- Carries one wheel of a mowing robot and drives it.
- Positions run outward from the inboard bearing's inner end.
- Two 12 x 28 x 8 bearings, at 0 to 8 and 24 to 32 mm, with a spacer between; their inner rings must be held as one stack.
- A lip seal for a 15 mm shaft, at 34 to 41 mm, where the housing ends.
- The wheel's disc seats at 52 mm: 10.2 mm bore, four 4.5 mm holes on a 22 mm circle. Disc and washer are 5 mm thick together.
- The gearmotor ends in a 7 mm hexagon, 10 mm long, from -25 to -15 mm, and may take torque only.
- 4.7 N m at peak; 330 N radially at 31 mm.
- Mud, water, fertiliser. 200 a year.

The 330 N act 3 mm from the outer bearing's middle, so the 12 mm journal hardly bends. Torque settles the inboard end. Its hexagon socket is 0.1 mm loose, so that no side load reaches the gearmotor. With pressure rising toward the corners of six flats 10 mm long, 4.7 N m gives 58 MPa. Socket and drill end before the first bearing, which leaves the journal solid.

A 15 mm shoulder outside the outer bearing and a circlip groove inside the inner one hold the stack. The shoulder carries on as the seal's track.

Outside the housing a 32 mm flange, 10 mm thick, seats the wheel with four M4 threads. Their clamping alone carries about 24 N m by friction. A 10 mm pilot centres disc and washer.

The seal's track must not rust, so the shaft is 303 stainless, with seats, track and socket turned in one chucking.

The part in CadQuery (millimetres):

```python
"""Wheel shaft. z runs outward from the robot's middle; the inboard bearing's inner end lies at z = 141."""

import math
import cadquery as cq

TYRE_Z = 172
DISC_T = 3
HUB_D, HUB_PCD, HUB_WASHER_T, HUB_PILOT = 32, 22, 2, 10
RIM_L = 42
DISC_Z = TYRE_Z + RIM_L / 2
B6001 = (12, 28, 8, 17.1)
SEAT_OVER = 0.01  # k5 on a shaft
GEAR_Z = 113
GEAR_SHAFT = (8, 7, 13, 10)
HEX_PLAY, CHIP_ROOM = 0.1, 4  # the sockets are loose, so that only torque reaches the motors
CAP_END = 182
SEAL = (15, 26, 7)
WHEEL_BEARING_ZS = (141, 165)
BEARING_TOP = WHEEL_BEARING_ZS[1] + B6001[2]
SHAFT_Z = GEAR_Z + GEAR_SHAFT[2] - GEAR_SHAFT[3]
CLIP_12 = (11.5, 1, 1.1)


def chamfered(corners):
    """A turned section from (diameter, z) or (diameter, z, chamfer) corners, as (radius, z) points."""
    points, found = [cq.Vector(c[0] / 2, c[1]) for c in corners], []
    for k, here in enumerate(points):
        if len(corners[k]) > 2:
            neighbours = (points[k - 1], points[(k + 1) % len(points)])
            ends = [here + (p - here).normalized() * corners[k][2] for p in neighbours]
        else:
            ends = [here]
        found += [(round(p.x, 4), round(p.y, 4)) for p in ends]
    return found


def drill_point(d):
    return d / 2 / math.tan(math.radians(59))


def socket_sizes(shaft):
    """For a motor's hexagon: across the flats, the depth broached, the drill and its depth, and the mouth's lead-in."""
    flats, deep = shaft[1] + HEX_PLAY, shaft[3] + 0.5
    return flats, deep, flats + 0.1, deep + CHIP_ROOM, 0.6


def hex_socket(flats, top, depth):
    return cq.Workplane("XY", origin=(0, 0, top)).polygon(6, flats / math.cos(math.pi / 6)).extrude(-depth)


SHAFT_SEAT, SHAFT_END, SHAFT_SOCKET = B6001[0] + SEAT_OVER, DISC_Z + DISC_T + HUB_WASHER_T, socket_sizes(GEAR_SHAFT)
WHEEL_SHAFT = [(SHAFT_SOCKET[2], SHAFT_Z, SHAFT_SOCKET[4]), (B6001[0] - 0.1, SHAFT_Z, 0.6), (B6001[0] - 0.1, WHEEL_BEARING_ZS[0] - CLIP_12[2]), (CLIP_12[0], WHEEL_BEARING_ZS[0] - CLIP_12[2]), (CLIP_12[0], WHEEL_BEARING_ZS[0]),
               (SHAFT_SEAT, WHEEL_BEARING_ZS[0]), (SHAFT_SEAT, BEARING_TOP), (SEAL[0], BEARING_TOP, 0.5), (SEAL[0], CAP_END + 1), (HUB_D, CAP_END + 1, 0.3), (HUB_D, DISC_Z, 0.3),
               (HUB_PILOT, DISC_Z), (HUB_PILOT, SHAFT_END, 0.7), (0, SHAFT_END), (0, SHAFT_Z + SHAFT_SOCKET[3] + drill_point(SHAFT_SOCKET[2])), (SHAFT_SOCKET[2], SHAFT_Z + SHAFT_SOCKET[3])]

shaft = cq.Workplane("XZ").polyline(chamfered(WHEEL_SHAFT)).close().revolve(360, (0, 0, 0), (0, 1, 0))
hub_holes = (
    cq.Workplane("XY", origin=(0, 0, DISC_Z))
    .polarArray(HUB_PCD / 2, 0, 360, 4)
    .circle(2)
    .extrude(CAP_END - DISC_Z)
)
shaft = shaft.cut(hub_holes).cut(hex_socket(SHAFT_SOCKET[0], SHAFT_Z + SHAFT_SOCKET[1], SHAFT_SOCKET[1]))

result = shaft
```
